- Closes the round opening in the middle of a mower wheel's plastic cover, and comes off for access to the drive's screws.
- Datum: the wheel's axis and the cover's ledge, an annulus from 66.2 to 70.7 mm in diameter. Heights count outward from it.
- Cover above the ledge: bore 70.7 mm up to 1.7 mm; a bead of 69.6 mm from 2.3 to 2.9 mm, with 45° flanks; mouth 70.8 mm at 3.6 mm.
- Six screw heads on a 20 mm circle reach 2.4 mm above the ledge.
- The cover's dish rises to about 10 mm round the opening. Stay below that.
- Must hold against a hose, grass and twigs, and come off with a small screwdriver.
- Sunlight, rain, frost.
- Needed: 80,000 a year.

Removal without loose fasteners suggests a snap, and the cover already has the bead for it. The cap is a disc about 2 mm thick with a short skirt that stands on the ledge. A ridge of 70.4 mm round the skirt passes the 69.6 mm bead, 0.4 mm a side. That is a strain of about 1.1%, shared with the cover. Ridge and bead meet on 45° flanks, so the cap sits without rattle and still lets go when pried.

A notch 6 mm wide in the edge takes the screwdriver, and a small arrow in the face points to it. The notch goes right through disc and skirt, in to 31.5 mm from the axis, which is 1.5 mm past the skirt. With a floor 3.2 mm above the ledge, the blade would find nothing to lift. So it reaches under the disc, and levers on the rim of the cover's dish. Some water and bits of grass can get in through the notch, but the drive behind it has seals of its own. The underside stays about 0.35 mm clear of the screw heads. The top is 5.1 mm above the ledge, sunk in the dish where twigs don't catch it.

ASA stands sunlight. The mould parts at the ridge, so the snap needs no slides.

The part in build123d (millimetres):

```python
"""Wheel cap. z runs outward along the wheel's axis, and the cover's ledge lies at z = 247.4."""

import math
from build123d import *

CAP_R = 35
CUT = Mode.SUBTRACT


def both(half):
    """Points on one side, and their mirror images across u = 0."""
    return [*half, *[(-p[0], *p[1:]) for p in half[::-1] if p[0]]]


def outline(points, z=0, inset=0, on=Plane.XY):
    """A sketch through corners (u, v) or (u, v, radius), z above its plane, with every side moved in by inset."""
    corners = [Vector(p[0], p[1], z) for p in points]
    turn = math.copysign(1, sum(a.cross(b).Z for a, b in zip(corners, corners[1:] + corners[:1])))
    edges, ends = [], []
    for k, p in enumerate(corners):
        a, b = (p - corners[k - 1]).normalized(), (corners[(k + 1) % len(corners)] - p).normalized()
        left = Vector(-a.Y - b.Y, a.X + b.X) / (1 + a.dot(b))
        p, hand = p + left * inset * turn, math.copysign(1, a.cross(b).Z)
        r = max(points[k][2] - inset * hand * turn, 0.3) if len(points[k]) > 2 and points[k][2] else 0
        run = r * abs(a.cross(b).Z) / (1 + a.dot(b))
        ends.append((p - a * run, p + (left - left.normalized()) * r * hand if r else None, p + b * run))
    for (start, middle, end), after in zip(ends, ends[1:] + ends[:1]):
        if middle is not None:
            edges.append(Edge.make_three_point_arc(start, middle, end))
        if (after[0] - end).length > 1e-6:
            edges.append(Edge.make_line(end, after[0]))
    return on * Face(Wire(edges))


def profile(points):
    """A sketch of (radius, z) to revolve about the z axis."""
    return outline(points, on=Plane.XZ)


def block(x0, x1, y0, y1, z0, z1):
    return Solid.make_box(abs(x1 - x0), abs(y1 - y0), abs(z1 - z0), Plane((min(x0, x1), min(y0, y1), min(z0, z1))))


r = CAP_R - 0.35
face = [(0, 252.5), (r - 4, 252), (r - 3.8, 251.6), (r - 2.8, 251.6), (r - 2.6, 252), (r - 0.05, 251.8)]
with BuildPart() as cap:
    revolve(profile([*face, (r, 249.85), (r + 0.55, 249.3), (r + 0.5, 248.5), (r - 0.3, 247.4), (r - 1.6, 247.4), (r - 1.7, 249.9), (0, 250.3)]), Axis.Z)
    extrude(outline(both([(2, 8.5 - r), (0, 5 - r)]), 251.7), 2, dir=(0, 0, 1), mode=CUT)  # points to the notch for prying it off
    add(block(-3, 3, 3.15 - r, -r - 1, 247, 253), mode=CUT)  # right through disc and skirt, so that the blade gets under the disc

result = cap.part
```
